The cart's rear cover is a 3 mm plastic shell. We need a piece inside its tail, left of the centreline, through which the cover is screwed down and which carries a push button.

From the centreline, the rear axle (rearward) and the ground:
- Steel plate below, from 95 to 201 mm off the centreline: top at 227 mm height. M5 screws come up through it at 110 / 194 mm and 190 / 188 mm.
- Button: at 22 / 191 mm, pressed from below, with its seat at 219 mm height. It needs a 22.5 mm hole in a panel of about 3 mm, and a 27 mm nut on top that a spanner reaches from the front.
- Cover: the tail's inner face is about 209 mm back at the centreline and curves forward to about 193 mm at the corner. The flank's is about 305 mm out, and a 43 mm radius joins them.

Someone may lift the cover by its hem, which puts 100 N on this side. The cover comes off for service, so the threads must last. 20 a year.

The piece is a band 13 mm thick and 40 mm high, bonded to the inside of the tail and round the corner to the flank. It stiffens the hem, and the tail's face alone gives the bond over 10,000 mm², so 100 N is about 0.01 MPa.

Its underside rests on the steel plate at 227 mm. Two bosses, 18 mm wide, reach forward over the screws. Each has a hole 6 mm wide and 11 mm deep for a metal insert, because threads cut in the plastic would wear out.

For the button, a box steps down to 219 mm. Its 3 mm floor has the 22.5 mm hole. The pocket above is 36 mm wide and open in front, which lets the nut in, but no spanner can turn it there: a 27 mm spanner's head is over 50 mm wide. So the pocket's back holds the nut instead. It stands 13.8 mm from the button's axis, 0.3 mm clear of the nut's flat, while the nut's corners would need 15.6 mm to swing past. The button is turned from below, and no spanner is needed.

The back must match a shell that curves round the corner and leans, and the bosses point another way. PA12 powder printing gives both without a mould.

CAD program (FreeCAD, mm):

```python
"""Left tail block. Bonded inside the tail and round its corner to the flank.

x runs to the left from the centreline, y to the rear from the front axle, which is 585 mm ahead of the rear one, and z up from the ground.
The right block shares this program; the solid beside the pocket is there for a drain hose, which only the right one has.
"""

import math
import FreeCAD as App
import Part
from FreeCAD import Vector

WALL = 3
BOND = 0.1
DRAFT = 1
COVER_HALF, COVER_TAPER, COVER_WAIST_Z, WAIST_FALL = 326, 1.6, 385, 10
ROOF_FALL = 14
TAIL_Y, TAIL_TUCK, TAIL_CROWN_R = 803, 2.5, 2200
COVER_EDGE_R = 46
CHEVRON = [(151 + 315 * math.tan(math.radians(ROOF_FALL)), 735), (151, 420), (387, 140)]  # the cover's front edge (y, z); only its middle point is used here
HOSE_D = 11
HOSE_X = -50
HOSE_END = (777.5, 215)
PLATE_T = 5
TAIL_PLATE_Z = 222
COVER_SCREWS = [(110, 779), (190, 773)]
TAIL_BLOCK_T = 13
BUTTON_AT = (22, 776, 219)
BUTTON_LEDGE = 3
SWITCH_HOLE = 22.5
NUT_BACK = 13.8  # from the button's axis to the pocket's back, which holds the 27 mm nut by a flat
UP = Vector(0, 0, 1)


def sin(a):
    return math.sin(math.radians(a))


def cos(a):
    return math.cos(math.radians(a))


def tan(a):
    return math.tan(math.radians(a))


def block(x0, x1, y0, y1, z0, z1):
    return Part.makeBox(x1 - x0, y1 - y0, z1 - z0, Vector(x0, y0, z0))


def rod(at, along, d, length):
    return Part.makeCylinder(d / 2, length, Vector(*at), along)


def cover_body(inset):
    """The cover's left rear corner below the waist: the leaning flank, the crowned tail and the round between them."""
    half, lean = COVER_HALF - inset, DRAFT / 2
    way = Vector(-tan(COVER_TAPER), 1, -tan(WAIST_FALL))
    out = Vector(cos(COVER_TAPER), sin(COVER_TAPER), 0)
    rise = out.cross(way).normalize()
    waist = Vector(0, CHEVRON[1][0], COVER_WAIST_Z)
    low, high = -200, 100
    profile = [(0, low), (half - low * tan(lean), low), (half - high * tan(lean), high), (0, high)]
    points = [waist + out * u + rise * v for u, v in profile]
    flank = Part.Face(Part.makePolygon(points + points[:1])).extrude(way * 800)

    tail = Part.makeCylinder(TAIL_CROWN_R - inset, 1000, Vector(0, -TAIL_CROWN_R, -500))
    tail.Placement = App.Placement(Vector(0, TAIL_Y, COVER_WAIST_Z), App.Rotation(Vector(1, 0, 0), -TAIL_TUCK))

    body = flank.common(tail)
    corner = [e for e in body.Edges if e.CenterOfMass.x > 200 and e.CenterOfMass.y > 700]
    return body.makeFillet(COVER_EDGE_R - inset, corner)


side = 1

(x, y, low), z = BUTTON_AT, TAIL_PLATE_Z + PLATE_T
part = block(BOND, 340, 725, 820, z, z + 40).cut(cover_body(WALL + TAIL_BLOCK_T))
part = part.multiFuse([
    block(BOND, 2 * x, y - 16, 820, low, z + 16),
    *[block(a - 9, a + 9, b - 8, 820, z, z + 16) for a, b in COVER_SCREWS],
    block(2 * x - 4, 10 - HOSE_X, HOSE_END[0] - 10, 820, z, z + 40),
]).removeSplitter()
part = part.common(cover_body(WALL + BOND))
part = part.cut([
    block(4, 2 * x - 4, y - 16, y + NUT_BACK, low + BUTTON_LEDGE, z + 40),
    rod(BUTTON_AT, UP, SWITCH_HOLE, BUTTON_LEDGE),
    *[rod((a, b, z), UP, 6, 11) for a, b in COVER_SCREWS],
])
if side < 0:
    part = part.mirror(Vector(0, 0, 0), Vector(1, 0, 0))
    part = part.cut(rod((HOSE_X, HOSE_END[0], z), UP, HOSE_D + 0.6, 40))

result = part.removeSplitter()
Part.show(result)
```
